A toy's battery box holds two AA cells side by side, and its cover slides off lengthwise without tools.

Datum: X along the box, Y across, Z up from the seam.

- The box is 35.6 mm wide and starts at X -34.7. A fixed cap begins at X 22.5 and has an opening at least 7 mm wide above Z 3.9.
- The tray has a track on each side from X -30 to 20. Its lip reaches from Y 15.7 to 16.35, with its underside at Z 1.05.
- A catch on the tray, between the cells, ends at X 22.6 with its top at Z 4.85.
- The cells are up to 14.5 mm thick, at Y ±7.4, with centres at Z -0.25.
- The cover opens toward -X with a thumb push of at most 15 N, and stays shut when the toy is knocked.
- Children open it many times.
- 50,000 a year.

Shell, runners and spring latch can be one moulding if the plastic bends repeatedly, and ABS does. The walls are 1.1 mm.

A runner on each side slides under the track's lip, 0.15 mm clear and overlapping it by 0.5 mm. Its front end is ramped, so the cover finds the tracks.

The latch uses the valley between the cells. It is 4 mm wide with its underside at Z 4.9, where a 14.5 mm cell still leaves 0.2 mm. It is about 14 mm long to its barb and tapers from 1.6 to 1.3 mm. To pass the catch it lifts 0.85 mm, a strain of 3 x 1.6 x 0.85 / (2 x 14²) = 1.0 %. ABS takes about 1.8 % once, but only some 60 % of that, 1.1 %, when it is bent many times. A latch of 11 mm would strain 1.7 %, too much by half, and might crack or go slack in use.

The barb holds with a 45 degree ramp, so a push releases it. With ABS at 2300 MPa and a mean thickness of 1.5 mm, lifting the latch takes 2300 x 4 x 1.5³ x 0.85 / (4 x 14³) = 2.4 N. The ramp multiplies that by (1 + f) / (1 - f), so with a friction f of 0.2 to 0.6 I estimate 4 to 10 N, to be tested. A 58 degree ramp would need over 15 N once friction passes 0.42. The least hold, 3.6 N, is still some 100 times the weight of the 3.4 g cover; test it with knocks too. Five ribs give the thumb a hold, and an arrowhead shows the way.

The model, in CadQuery:

```python
"""Battery cover."""

import math
import cadquery as cq

BOX_W, BOX_HALF, BOX_R, BOX_WALL = 35.6, 8.6, 8.2, 1.1
BOX_START, BOX_SPLIT = -34.7, 22.5
BOX_EDGE, BOX_LEAN = 1.4, 1.5  # edge radius and slope of the closed end
BOX_GAP = 0.1
BOX_ROOM = BOX_HALF - BOX_WALL
RUNNER_X = -28
RUNNER_IN = 15.85
RUNNER_H = 0.9
RAMP_L, RAMP_H = 2, 0.5  # lead-in of tracks and runners, upward and sideways
THUMB_RIBS, THUMB_PITCH, THUMB_X, THUMB_L = 5, 2.9, 4.7, 12
ARROW_L, ARROW_W, ARROW_H = 4, 10, 0.6  # the arrowhead ahead of the ribs
LATCH_W = 4
LATCH_T = 1.6
LATCH_TIP_T = 1.3
LATCH_Z = 4.9
LATCH_ROOT, LATCH_TIP, CATCH_X = 9.3, 24.9, 22.6  # 14 mm from root to barb keep the strain at 1.0 %
BARB_W, BARB_H, BARB_HOLD = 2.6, 0.9, 45  # width, height, angle of the holding ramp


def tan(degrees):
    return math.tan(math.radians(degrees))


def prism(points, width):
    """A profile in XZ, extruded to a width that is centred on y = 0."""
    return cq.Workplane("XZ", origin=(0, width / 2, 0)).polyline(points).close().extrude(width)


edge = BOX_SPLIT - BOX_GAP


def box_body(inset=0.0):
    """The upper half of the box up to the cover's edge, solid, so much inside its skin."""
    x0, high = BOX_START + inset, 2 * BOX_HALF
    side = prism([(x0, 0), (edge, 0), (edge, high), (x0 + high * tan(BOX_LEAN), high)], 2 * BOX_W)
    return (
        cq.Workplane("XY")
        .box(4 * BOX_W, BOX_W - 2 * inset, 2 * (BOX_HALF - inset))
        .edges("|X")
        .fillet(BOX_R - inset)
        .intersect(side)
        .faces("<X")
        .edges("not <Z")
        .fillet(BOX_EDGE - inset)
    )


# they slide under the tray's tracks, and each has a ramped nose
back = RUNNER_IN + BOX_WALL
runners = (
    cq.Workplane("XY")
    .polyline([(RUNNER_X, RUNNER_IN), (edge - RAMP_L, RUNNER_IN), (edge, RUNNER_IN + RAMP_H), (edge, back), (RUNNER_X, back)])
    .close()
    .extrude(RUNNER_H)
    .mirror("XZ", union=True)
    .intersect(
        prism([(RUNNER_X, 0), (edge, 0), (edge, RUNNER_H - RAMP_H), (edge - RAMP_L, RUNNER_H), (RUNNER_X, RUNNER_H)], 2 * BOX_W)
    )
)

# tapered latch, which passes between the cells
latch = (
    prism(
        [
            (LATCH_ROOT - 3, BOX_ROOM + 0.1),
            (LATCH_ROOT - 1, LATCH_Z),
            (LATCH_TIP, LATCH_Z),
            (LATCH_TIP, LATCH_Z + LATCH_TIP_T),
            (LATCH_ROOT, LATCH_Z + LATCH_T),
            (LATCH_ROOT, BOX_ROOM + 0.1),
        ],
        LATCH_W,
    )
    .edges(cq.selectors.NearestToPointSelector((LATCH_ROOT, 0, LATCH_Z + LATCH_T)))
    .fillet(0.5)
)

# its barb clicks over the tray's catch, and lets go at 4 to 10 N
crest, low = CATCH_X + BOX_GAP + BARB_H / tan(BARB_HOLD), LATCH_Z - BARB_H
barb = prism([(CATCH_X + BOX_GAP, LATCH_Z), (crest, low), (crest + 0.3, low), (LATCH_TIP, LATCH_Z)], BARB_W)

# thumb grip
ribs = (
    cq.Workplane("XY", origin=(0, 0, BOX_HALF))
    .pushPoints([(THUMB_X + k * THUMB_PITCH, 0) for k in range(THUMB_RIBS)])
    .slot2D(THUMB_L, 1, 90)
    .extrude(0.3, taper=20)
)

# arrowhead that points the way to open
arrowhead = (
    cq.Sketch()
    .polygon([(0, -ARROW_W / 2), (0, ARROW_W / 2), (-ARROW_L, 0), (0, -ARROW_W / 2)])
    .vertices()
    .fillet(0.6)
)
arrow = (
    cq.Workplane("XY", origin=(THUMB_X - THUMB_PITCH + 1, 0, BOX_HALF))
    .placeSketch(arrowhead)
    .extrude(ARROW_H, taper=20)
)

result = (
    box_body()
    .cut(box_body(BOX_WALL))
    .union(runners)
    .union(latch)
    .union(barb)
    .union(ribs)
    .union(arrow)
)
```
